This piece closes a 2 L sprayer's bottle at 3 bar and carries pump, valve, nozzle and hand. 500,000 a year, outdoors. Millimetres; z up from its lower rim, x toward the hand, origin on the bottle's axis.

- Bottle: thread 56×4, 1.7 deep, from z 22; lip Ø52.6/47.8 at 34.5, gasket 54/47×3 squeezed to 2.5.
- Pump barrel: thread 27×3, 0.9 deep, from z 37; top at 47.5; Ø8 rod passes through.
- Nozzle: M16×2 on axis z 57, stopping at x −38; seat at −50.
- Valve on that axis: Ø4 stem, Ø8 head, Ø7 spring ending at x −18.3, 1.5 washer, O-ring 3.8×1.5.
- Lever: Ø4 pivots at x −17.5, z 42.5, y ±10.7; pressed, its edge is at x 60.5, z 50.8.
- Cap: z 66.5; four 2.9 screws, radius 20.6, ±55°, ±125°, sunk in Ø9.2 cups that stand on the bosses at z 60.
- Suction tube: Ø6, x −19, top z 48.
- Relief poppet: Ø3.2 pin, y 20.3, seat z 40.

Loads: neck 650 N, hand 130 N.

So many interfaces in one place favour a single injection moulding in PP: each joint saved is a leak saved. Plain PP turns brittle in sunlight, so the grade must be UV-stabilised. Two side halves form the outside. Slides form bore, skirt and chamber, and loose cores form the two inner threads and are unscrewed afterwards.

A 3 mm deck separates the pressure below from a dry chamber above, 54.6 mm across outside, which houses the lever's pivots. A slot drains the chamber and lets relief air out. The relief hole is 3.8 mm, which leaves air a path round the pin.

In the valve bore, four ribs centre stem head and spring while liquid passes between them. A 6.4 mm gland squeezes the stem's O-ring 20%.

The grip is a U, 30 mm wide with 2.5 mm walls, open at the back so that its core can leave and the thumb can follow the lever down. Its sides run on into the chamber as gussets to the deck, since the hand's load peaks at that root. A rib across the channel stops the lever.

CAD program (CadQuery, mm):

```python
"""Head."""

import cadquery as cq
from math import cos, radians, sin, tan


class Thread:
    def __init__(self, major, pitch, flank, depth, turns, play):
        self.major = major
        self.pitch = pitch
        self.flank = flank
        self.depth = depth
        self.turns = turns
        self.play = play


DRAFT = 0.6
SLOPE = tan(radians(DRAFT))
PLAY = 0.2
NECK_THREAD = Thread(56, 4, 10, 1.7, 2, 0.7)  # a blown neck scatters by 0.4
PUMP_THREAD = Thread(27, 3, 10, 0.9, 2, 0.4)
SPOUT_THREAD = Thread(16, 2, 30, 1.1, 4, 0.3)  # M16 x 2: replacement nozzles have a 16 mm thread
WALL = 2
SKIRT_R, STEP_Z, STEP_R = 38, 21.5, (35, 32.6)
WAIST_Z, WAIST_R = 42, 28.5
CHAMBER_R, RIM_Z = 27.3, 66.5
ROOM_R = CHAMBER_R - WALL
DECK_Z, DECK_TOP, PUMP_Z, SOCKET_TOP = 37, 40, 47.5, 50  # the gasket seats at DECK_Z, the cylinder at PUMP_Z
NECK_THREAD_Z, PUMP_THREAD_Z = 22, 37
PUMP_MOUTH = 1.1  # a countersink takes the feather edge off the pump socket's thread
SCREW_AT = 20.6
SCREW_ANGLES = (-125, -55, 55, 125)
SCREW_D = 2.9
BOSS_TOP = 60
DRAIN_W, DRAIN_H = 4, 2.5
HANDLE_W, HANDLE_WALL, MITRE = 30, 2.5, 45  # a thumb follows the lever down between the walls
ARM_Z = 45.3
KEEL = [(60, ARM_Z), (63.4, 35.7), (65.7, 26), (71.4, 16.5), (74, 5.5), (79.8, -4), (82.3, -14.5), (87.5, -25.5), (93, -37)]
BACK = [(72.5, RIM_Z), (98.5, -19), (95.5, -37)]
STOP_X = 60.5  # the lever stops under the thumb
GUSSET_X = 23  # where a gusset's 45 degree edge meets the rim; it passes under the cap's cup
SPOUT_Z, SPOUT_D, SPOUT_NECK, SPOUT_END = 57, 17.4, -38, -50
SPOUT_THREAD_X = -40
BORE_D, BORE_END, BARREL_END = 9.2, -16.8, -13
GUIDE_D, GUIDE_RIBS, GUIDE_W = 7.8, 4, 1.2  # ribs in the bore, which centre the stem's head, its spring and the washer
GLAND_D = 6.4
GLAND_L = 1.8
STEM_D = 4
ROD_D = 8
PIVOT_X, PIVOT_Z, PIN_D, SADDLE_Y, SADDLE_T, SADDLE_H = -17.5, 42.5, 4, 10.7, 2.6, 9
STOP_RISE = 8.3
TUBE_X = -19
TUBE_D = 6
TUBE_TOP = 48
POCKET_AT, POCKET_D, POCKET_L = (-21.8, 4.2), 2.2, 14  # two pockets core out the wall beside the tube's socket
TUBE_SEAT, SEAT_L, TEETH, TOOTH = 5.7, 5, 6, 0.2  # the socket that grips the tube
RELIEF_AT = (0, 20.3)
RELIEF_HOLE = 3.8


def root_r(thread):
    """Radius at the root of the male thread."""
    return thread.major / 2 - thread.depth


def nut_r(thread):
    """Radius at the root of the female thread."""
    return (thread.major + thread.play) / 2


def crest_r(thread):
    """Radius at the crest of the female thread."""
    return root_r(thread) + thread.play / 2


def ridge_width(thread, r, play=False):
    """Width of the male ridge at radius r; with play, of the groove that takes it."""
    return thread.pitch * (0.53 if play else 0.45) + (thread.major - thread.depth - 2 * r) * tan(radians(thread.flank))


def ridge(thread, play=False):
    """The turns of a male thread about Z, the first one half a pitch above z = 0; with play, those of its groove, which begins three turns sooner."""
    root, z = root_r(thread), thread.pitch / 2
    radii = (root, nut_r(thread)) if play else (root - 0.2, thread.major / 2)
    corners = [(r, z + side * ridge_width(thread, r, play) / 2) for side in (-1, 1) for r in radii[::side]]
    helix = cq.Wire.makeHelix(thread.pitch, thread.pitch, root, cq.Vector(0, 0, z))
    turn = cq.Workplane("XZ").polyline(corners).close().sweep(helix, isFrenet=True, clean=False).val()
    return [turn.moved(cq.Location((0, 0, k * thread.pitch))) for k in range(-3 * play, thread.turns)]


def female(thread, start):
    """The grooves for a male thread that begins at start; they run on a quarter turn past its end."""
    place = cq.Location((0, 0, start + thread.pitch / 4), (0, 0, 1), 90)
    return [turn.moved(place) for turn in ridge(thread, play=True)]


def handle_section(x, z, inset):
    """U section of the handle: its keel is at x, z and its sides run up the mitre, out past the open back."""
    def point(along, across):
        height = z + along * sin(radians(MITRE))
        return cq.Vector(x + along * cos(radians(MITRE)), across * (HANDLE_W / 2 - inset - SLOPE * (RIM_Z - height)), height)

    def side(s):
        return [point(keel, 0), point(keel + 0.2, 0.65 * s), point(keel + 2.2, s), point(11, s)]

    keel = 1.3 * inset
    corners = [point(11, 1), point(34, 1), point(34, -1), point(11, -1)]
    lines = [cq.Edge.makeLine(a, b) for a, b in zip(corners, corners[1:])]
    return cq.Wire.assembleEdges([cq.Edge.makeBezier(side(1)), *lines, cq.Edge.makeBezier(side(-1)[::-1])])


def handle_outline():
    """The handle's side view: its top, the open back and the pointed end."""
    return (
        cq.Workplane("XZ")
        .polyline([(0, RIM_Z), *BACK, (BACK[-1][0], BACK[-1][1] - 1), (0, BACK[-1][1] - 1)])
        .close()
        .extrude(HANDLE_W, both=True)
    )


def handle_form(inset):
    """The arm and the wavy grip, mitred together; with inset, the channel in them."""
    arm = cq.Solid.makeLoft([handle_section(0, ARM_Z, inset), handle_section(*KEEL[0], inset)], True)
    keel = cq.Edge.makeSpline([cq.Vector(x, 0, z) for x, z in KEEL])
    grip = cq.Solid.makeLoft([handle_section(p.x, p.z, inset) for p in keel.positions([k / 24 for k in range(25)])])
    return cq.Workplane(obj=arm.fuse(grip))


def on_spout(x):
    """A place on the spout's axis, with its z toward the nozzle."""
    return cq.Location((x, 0, SPOUT_Z), (0, 1, 0), -90)


def valve_bore():
    length = BORE_END - SPOUT_END
    ribs = (
        cq.Workplane(cq.Plane(origin=(BORE_END, 0, SPOUT_Z), xDir=(0, 1, 0), normal=(-1, 0, 0)))
        .polarArray(0.75 * GUIDE_D, 45, 360, GUIDE_RIBS)
        .rect(GUIDE_D / 2, GUIDE_W + 2 * SLOPE * length)
        .extrude(length, taper=DRAFT)
    )
    # room for spring and stem, O-ring gland with its lead-in, and stem guide
    return (
        cq.Workplane("XY", origin=(0, 0, SPOUT_Z))
        .polyline([
            (SPOUT_END, 0), (SPOUT_END, BORE_D / 2 + SLOPE * length), (BORE_END, BORE_D / 2),
            (BORE_END, GLAND_D / 2 + PLAY), (BORE_END + 0.4, GLAND_D / 2), (BORE_END + GLAND_L, GLAND_D / 2),
            (BORE_END + GLAND_L, (STEM_D + PLAY) / 2), (BARREL_END, (STEM_D + PLAY) / 2), (BARREL_END, 0),
        ])
        .close()
        .revolve(360, (0, 0), (1, 0))
        .cut(ribs)
    )


def tube_seat(bottom, way):
    """r, z of a seat for the dip tube, which goes in the given way along z as far as bottom."""
    return [(TUBE_D / 2 + PLAY / 2, bottom - way * (SEAT_L + 0.5)), (TUBE_SEAT / 2, bottom - way * SEAT_L), (TUBE_SEAT / 2, bottom)]


def tube_teeth(bottom):
    # a knurl that bites the tube's end, beyond the plain half of the seat, which seals
    tooth = cq.Solid.makeCone(2 * TOOTH, 0.8 * TOOTH, SEAT_L / 2)
    return (
        cq.Workplane("YX", origin=(0, 0, bottom))
        .polarArray(TUBE_SEAT / 2 + TOOTH, 0, 360, TEETH)
        .eachpoint(lambda loc: tooth.moved(loc), useLocalCoordinates=True)
    )


def tube_socket():
    depth = TUBE_TOP - DECK_Z
    # guide, lead-in and seat for the dip tube, and the riser above it
    return (
        cq.Workplane("XZ")
        .polyline([(0, 0), (TUBE_D / 2 + PLAY, 0), *tube_seat(depth, 1), (1.85, depth), (1.7, SPOUT_Z - DECK_Z), (0, SPOUT_Z - DECK_Z)])
        .close()
        .revolve()
        .cut(tube_teeth(depth))
    )


def screw_places(z):
    return [cq.Location((0, 0, 0), (0, 0, 1), angle) * cq.Location((SCREW_AT, 0, z)) for angle in SCREW_ANGLES]


def drain():
    """The opening that drains the chamber, and lets the relief valve blow out to the side."""
    return cq.Workplane("XY", origin=(-DRAIN_W / 2, ROOM_R - 0.8, DECK_TOP)).box(DRAIN_W, 8, DRAIN_H, centered=False)


def make_stop():
    """Rib that stops the lever."""
    height = PIVOT_Z + STOP_RISE - ARM_Z
    return (
        cq.Workplane("XY", origin=(STOP_X, 0, ARM_Z))
        .rect(WALL + 2 * SLOPE * height, HANDLE_W + 2 * SLOPE * height)
        .extrude(height, taper=DRAFT)
        .intersect(handle_form(WALL / 2))
    )


def make_saddle():
    """Rib from the wall to the pump's socket, notched for a pin of the lever."""
    pin_r = (PIN_D + PLAY) / 2
    mouth = [(-pin_r, 0), (pin_r, 0), (pin_r + SLOPE * SADDLE_H, SADDLE_H), (-pin_r - SLOPE * SADDLE_H, SADDLE_H)]
    notch = cq.Workplane("XZ", origin=(0, 0, PIVOT_Z - DECK_TOP))
    return (
        cq.Workplane("XY")
        .center(1.5, 0)
        .rect(15, SADDLE_T)
        .extrude(SADDLE_H, taper=DRAFT)
        .cut(notch.circle(pin_r).extrude(SADDLE_T, both=True))
        .cut(cq.Workplane("XZ", origin=(0, 0, PIVOT_Z - DECK_TOP)).polyline(mouth).close().extrude(SADDLE_T, both=True))
    )


def make_gussets():
    """The handle's sides run on through the chamber's wall, to the deck and the rear screw bosses."""
    boss_x = SCREW_AT * cos(radians(SCREW_ANGLES[2]))
    run = GUSSET_X - boss_x
    above = (
        cq.Workplane("XZ")
        .polyline([(GUSSET_X + 1, RIM_Z + 1), (boss_x - 1, RIM_Z + 1), (boss_x - 1, RIM_Z - run - 1)])
        .close()
        .extrude(HANDLE_W, both=True)
    )
    return (
        cq.Workplane("XY", origin=(boss_x, HANDLE_W / 2 - HANDLE_WALL - SLOPE * (RIM_Z - DECK_TOP), DECK_TOP))
        .rect(run, HANDLE_WALL, centered=False)
        .extrude(RIM_Z - DECK_TOP, taper=DRAFT)
        .cut(above)
        .mirror("XZ", union=True)
    )


def make_boss():
    """Boss for a screw of the cap, tied to the wall."""
    height = BOSS_TOP - DECK_TOP
    spread = SLOPE * height
    length = ROOM_R + 0.5 - SCREW_AT
    rib = (
        cq.Workplane("XY")
        .center(length / 2, 0)
        .rect(length + 2 * spread, 1.4 + 2 * spread)
        .extrude(height, taper=DRAFT)
    )
    return cq.Workplane(obj=cq.Solid.makeCone(SCREW_D + 0.1 + spread, SCREW_D + 0.1, height)).union(rib).val()


def make_head():
    neck_r, bore_r, socket_r, barrel_r = crest_r(NECK_THREAD), crest_r(PUMP_THREAD), nut_r(PUMP_THREAD) + 1.9, BORE_D / 2 + 1.8

    # stepped skirt and chamber
    profile = (
        cq.Workplane("XY")
        .polyline([
            (STEP_R[1], STEP_Z), (STEP_R[0], STEP_Z), (SKIRT_R, 0), (0, 0), (0, RIM_Z),
            (CHAMBER_R, RIM_Z), (CHAMBER_R, WAIST_Z), (WAIST_R, WAIST_Z - 0.5),
        ])
        .radiusArc((STEP_R[1], STEP_Z), 110)
        .close()
        .val()
    )
    outline = (
        cq.Sketch()
        .face(profile)
        .vertices(
            cq.selectors.NearestToPointSelector((STEP_R[0], STEP_Z, 0))
            + cq.selectors.NearestToPointSelector((WAIST_R, WAIST_Z - 0.5, 0))
        )
        .fillet(1)
    )
    head = cq.Workplane("XZ").placeSketch(outline).revolve()

    # handle, rounded where it meets the chamber
    head = (
        head.union(handle_form(0).intersect(handle_outline()))
        .edges(cq.selectors.BoxSelector((20, -HANDLE_W / 2, ARM_Z), (WAIST_R, HANDLE_W / 2, RIM_Z - 1)))
        .fillet(2.5)
    )

    # spout, flared at its root
    spout = (
        cq.Workplane("XY", origin=(0, 0, SPOUT_Z))
        .polyline([
            (0.3 - ROOM_R, SPOUT_D / 2 + 0.7), (0.3 - ROOM_R, 0), (SPOUT_END, 0), (SPOUT_END, root_r(SPOUT_THREAD)),
            (SPOUT_NECK, root_r(SPOUT_THREAD)), (SPOUT_NECK, SPOUT_D / 2),
        ])
        .lineTo(-CHAMBER_R - 4, SPOUT_D / 2)
        .tangentArcPoint((0.3 - ROOM_R, SPOUT_D / 2 + 0.7), relative=False)
        .close()
        .revolve(360, (0, 0), (1, 0))
    )
    head = head.union(spout)

    # gusset under the spout
    spout_gusset = (
        cq.Workplane("XZ")
        .polyline([(SPOUT_NECK + 0.5, SPOUT_Z - SPOUT_D / 2 + 0.3), (-ROOM_R, SPOUT_Z - SPOUT_D / 2 - 2), (-ROOM_R, SPOUT_Z - SPOUT_D / 2 + 1)])
        .close()
        .extrude(0.8, both=True)
    )
    head = head.union(spout_gusset)

    # channel in the handle
    channel = (
        cq.Workplane("YZ", origin=(socket_r + 2, 0, 0))
        .rect(100, 400)
        .extrude(150)
        .intersect(handle_form(HANDLE_WALL))
    )
    head = head.cut(channel)

    # dry chamber round the pump's socket
    chamber = (
        cq.Workplane("XZ")
        .polyline([
            (0, SOCKET_TOP), (socket_r - 1, SOCKET_TOP), (socket_r, SOCKET_TOP - 1), (socket_r + 0.1, DECK_TOP),
            (ROOM_R - 0.3, DECK_TOP), (ROOM_R + 0.05, RIM_Z), (0, RIM_Z),
        ])
        .close()
        .revolve()
    )
    head = head.cut(chamber)

    # valve barrel on its riser
    barrel = (
        cq.Workplane("YZ", origin=(BARREL_END, 0, 0))
        .moveTo(barrel_r, SPOUT_Z)
        .threePointArc((0, SPOUT_Z + barrel_r), (-barrel_r, SPOUT_Z))
        .lineTo(-barrel_r - 0.2, DECK_TOP)
        .lineTo(barrel_r + 0.2, DECK_TOP)
        .close()
        .extrude(-(ROOM_R + 1 + BARREL_END))
    )
    head = head.union(barrel)

    # draft on the barrel's rear face
    rear = (
        cq.Workplane("XZ")
        .polyline([(BARREL_END, SOCKET_TOP), (BARREL_END, RIM_Z), (BARREL_END - SLOPE * (RIM_Z - PUMP_Z), RIM_Z)])
        .close()
        .extrude(barrel_r + 1, both=True)
    )
    head = head.cut(rear)

    head = head.union(make_stop()).union(make_gussets())
    saddle = make_saddle()
    for side in (1, -1):
        head = head.union(saddle.translate((PIVOT_X, side * SADDLE_Y, DECK_TOP)))

    # bosses for the cap's screws, tied to the wall
    boss = make_boss()
    for place in screw_places(DECK_TOP):
        head = head.union(boss.moved(place))
    screw_hole = cq.Solid.makeCone(0.34 * SCREW_D, 0.41 * SCREW_D, BOSS_TOP - DECK_TOP - 2)
    for place in screw_places(DECK_TOP + 2):
        head = head.cut(screw_hole.moved(place))

    # relief valve's seat
    head = head.cut(cq.Workplane("XY", origin=(*RELIEF_AT, DECK_TOP)).cylinder(8, RELIEF_HOLE / 2))
    head = head.cut(drain())

    # sockets for the bottle's neck and the cylinder
    sockets = (
        cq.Workplane("XZ")
        .polyline([
            (0, 0), (SKIRT_R - WALL, 0), (STEP_R[0] - WALL + 0.4, STEP_Z - 3), (neck_r + 2.5, STEP_Z - WALL),
            (neck_r, STEP_Z - 0.5), (neck_r, DECK_Z - 0.4), (neck_r - 0.4, DECK_Z),
            (bore_r + PUMP_MOUTH, DECK_Z), (bore_r, DECK_Z + PUMP_MOUTH), (bore_r, PUMP_Z), (0, PUMP_Z),
        ])
        .close()
        .revolve()
    )
    head = head.cut(sockets)

    # rod guide and air inlet
    head = head.cut(cq.Workplane("XY", origin=(0, 0, PUMP_Z)).cylinder(6, ROD_D / 2 + 1.5 * PLAY))
    head = head.cut(tube_socket().translate((TUBE_X, 0, DECK_Z)))
    pocket = cq.Solid.makeCone(POCKET_D / 2 + SLOPE * POCKET_L, POCKET_D / 2, POCKET_L)
    for side in (-1, 1):
        head = head.cut(pocket.moved(cq.Location((POCKET_AT[0], side * POCKET_AT[1], DECK_Z))))
    head = head.cut(valve_bore())

    # threads
    turns = [turn.moved(on_spout(SPOUT_THREAD_X)) for turn in ridge(SPOUT_THREAD)]
    head = head.union(cq.Workplane("XY").newObject(turns))
    for groove in female(NECK_THREAD, NECK_THREAD_Z) + female(PUMP_THREAD, PUMP_THREAD_Z):
        head = head.cut(cq.Workplane(obj=groove))
    return head


result = make_head()
```
